Two quadcopter arms, left and right, meet at the centre line and have to be held down on the floor plate by one part lying across both roots. From the aircraft's centre, x forward, M3 screws come up through the arms at (35, ±10) mm into 6 mm standoffs that stand on this part. Two more come up at (26, ±18.7) into steel press nuts with a 4.5 mm knurl and a 1.5 mm shank, which this part holds.

The arms run outwards at 60° to the long axis, their centre lines ending at the motors' axes at (71, ±87.3), and are 10.5 mm wide where they leave the roots. Each motor's thrust levers its arm up against this part's outer edge with about 70 N. A 36 mm square circuit board sits round the aircraft's centre and must stay clear. The part should insulate. Each aircraft has a front and a rear pair of arms, so the yearly need is 20,000.

One flat plate over both roots lets each arm help to hold the other's clamp. It is routed from 2.5 mm phenolic laminate, which insulates and is thicker than the press nut's 1.5 mm shank.

The outline follows the arm roots and runs a short way out along each arm, ending square across it. That outer edge lies 7.4 mm beyond the press nut, so 70 N gives 518 N mm. About 15 mm of solid width is left beside the nut hole, which makes 33 MPa, a third of the laminate's bending strength.

The nut holes are 4.2 mm, so the 4.5 mm knurl cuts in, and about 2 mm of wall stays round them. The standoff screws get 3.2 mm clearance holes. A neck about 7 mm wide joins the halves. The inner edge stays more than 21 mm from the aircraft's centre, clear of the board's edge at 18 mm.

The part in build123d (millimetres):

```python
"""Clamp plate."""

import math
from build123d import *

PLATE = 2.5
M3_CLEAR = 3.2
PRESS_NUT_HOLE = 4.2  # the M3 press nut's 4.5 knurl cuts into it
ARM_POST = (35, 10)
ARM_NUT = (26, 18.7)
WHEELBASE = 225
MOTOR_X = 71
MOTOR_Y = math.sqrt((WHEELBASE / 2) ** 2 - MOTOR_X**2)
ARM_ANGLE = 60
CLAMP_END, SHANK_ROOT = -74.5, 5.3
ROOT_POST_SIDE = [(36.2, 16.3, 2), (39.7, 11.8, 3), (35.3, 0, 5)]
ROOT_NUT_SIDE = [(27.7, 22.8, 1.5), (24, 23.2, 2.5), (21.1, 18.6, 3), (28.5, 6.6, 6), (28.5, 0, 0)]


def flipped(corners, x=1, y=1):
    return [(x * c[0], y * c[1], *c[2:]) for c in corners]


def whole(half):
    """A half outline with its mirror image; points on the axis without a radius lie on a straight edge."""
    return [c for c in half if c[1] or c[2]] + flipped([c for c in half[::-1] if c[1]], y=-1)


def pair(place):
    return [place, (place[0], -place[1])]


def on_frame(place):
    v = Vector(place[0], place[1]).rotate(Axis.Z, ARM_ANGLE)
    return (v.X + MOTOR_X, v.Y + MOTOR_Y, *place[2:])


def profile(corners):
    """A face from corners (x, y, radius)."""
    turn = sum(a[0] * b[1] - a[1] * b[0] for a, b in zip(corners, corners[1:] + corners[:1]))
    with BuildSketch(mode=Mode.PRIVATE) as sketch:
        Polygon(*[c[:2] for c in (corners if turn > 0 else corners[::-1])], align=None)
        for x, y, radius in corners:
            if radius:
                fillet(sketch.vertices().sort_by_distance((x, y, 0))[0], radius)
    return sketch.sketch


end = [on_frame((CLAMP_END, side * SHANK_ROOT, 0.5)) for side in (1, -1)]
with BuildPart() as clamp:
    extrude(profile(whole(ROOT_NUT_SIDE[::-1] + end + ROOT_POST_SIDE)), PLATE)
    with Locations(*pair(ARM_POST)):
        Hole(M3_CLEAR / 2)
    with Locations(*pair(ARM_NUT)):
        Hole(PRESS_NUT_HOLE / 2)

result = clamp.part
```
